Between the last pinion of a toy's wheel drive and the gear on its axle there is a gap to bridge. We need the gear that does it; it leaves the ratio alone.

It runs on a fixed plastic stud, 3.0 in diameter and 4.1 long. Datum: the stud's shoulder. The driving pinion has 10 teeth with a shift of +0.3, and its axis is 6.6 away. The driven gear has 32 teeth, unshifted, lies from 0.15 to 3.95, and is 11.95 away. Both are acetal, module 0.5, 20°. Another wheel turns across the stud's end, 4.45 above the shoulder.

A stalled axle takes 0.11 N m, so each mesh carries about 14 N and the stud up to 29 N. Normal speed is about 430 rpm, both ways, greased. Two per toy, 200,000 a year.

The centre distances settle the size. 11.95 mm to a 32-tooth gear leaves 16 teeth, with 0.05 mm taken off the nominal 12 for play in the bearings.

Both neighbours are acetal, so this one is moulded in PA6; unlike plastics wear each other less. The face is 3.8 mm wide, the same as the driven gear's. At 14 N a tooth sees 14/(3.8 x 0.5 x 0.295) = 25 MPa, which PA6 takes for the short time of a stall.

The bore is 3.15 mm, so it runs freely on the 3.0 mm stud. A load of 29 N over about 3.3 x 3 mm is 2.9 MPa, low for greased nylon at this speed. Between bore and tooth roots there are 1.8 mm of wall.

The gear lies from 0.15 to 3.95 above the shoulder. That leaves 0.5 mm below the wheel that crosses above, which also keeps it on the stud. Both ends of the bore have a lead-in.

The model, in CadQuery:

```python
"""Idler. Z runs up the stud, whose shoulder lies at z = 12.25."""

import cadquery as cq
from math import acos, cos, degrees, pi, radians, sin, tan


def polar(radius, angle):
    return radius * cos(radians(angle)), radius * sin(radians(angle))


PLAY, SNUG = 0.1, 0.05                      # a side: sliding, and located
MODULE = 0.5
BACKLASH = 0.12
STUD_D = 3
IDLER = 16
GEAR_FROM = 12.4
GEAR_TO = 16.2


def teeth(count, z0, z1):
    """An involute spur gear from z0 to z1, a tooth on +X."""
    pitch, angle = MODULE * count / 2, radians(20)
    base, root, tip = pitch * cos(angle), pitch - MODULE * 1.25, pitch + MODULE
    involute = lambda a: tan(a) - a
    half = lambda r: degrees((pi / 2 - BACKLASH / MODULE / 2) / count + involute(angle) - involute(acos(min(base / r, 1))))
    middle = (base + tip) / 2
    outline = cq.Workplane("XY", origin=(0, 0, z0)).moveTo(*polar(root, -half(base)))
    for k in range(count):
        a = 360 * k / count
        outline = (
            outline
            .lineTo(*polar(base, a - half(base)))
            .threePointArc(polar(middle, a - half(middle)), polar(tip, a - half(tip)))
            .lineTo(*polar(tip, a + half(tip)))
            .threePointArc(polar(middle, a + half(middle)), polar(base, a + half(base)))
            .lineTo(*polar(root, a + half(base)))
        )
        if k < count - 1:
            outline = outline.lineTo(*polar(root, a + 360 / count - half(base)))
    return outline.close().extrude(z1 - z0)


def bore(d, z0, z1, lead=0.25):
    """A hole with a lead-in at both ends."""
    return (
        cq.Workplane("XZ")
        .polyline([(0, z0), (d / 2 + lead, z0), (d / 2, z0 + lead), (d / 2, z1 - lead), (d / 2 + lead, z1), (0, z1)])
        .close()
        .revolve(360, (0, 0), (0, 1))
    )


gear = teeth(IDLER, GEAR_FROM, GEAR_TO).cut(bore(STUD_D + 2 * PLAY - SNUG, GEAR_FROM, GEAR_TO))

result = gear
```
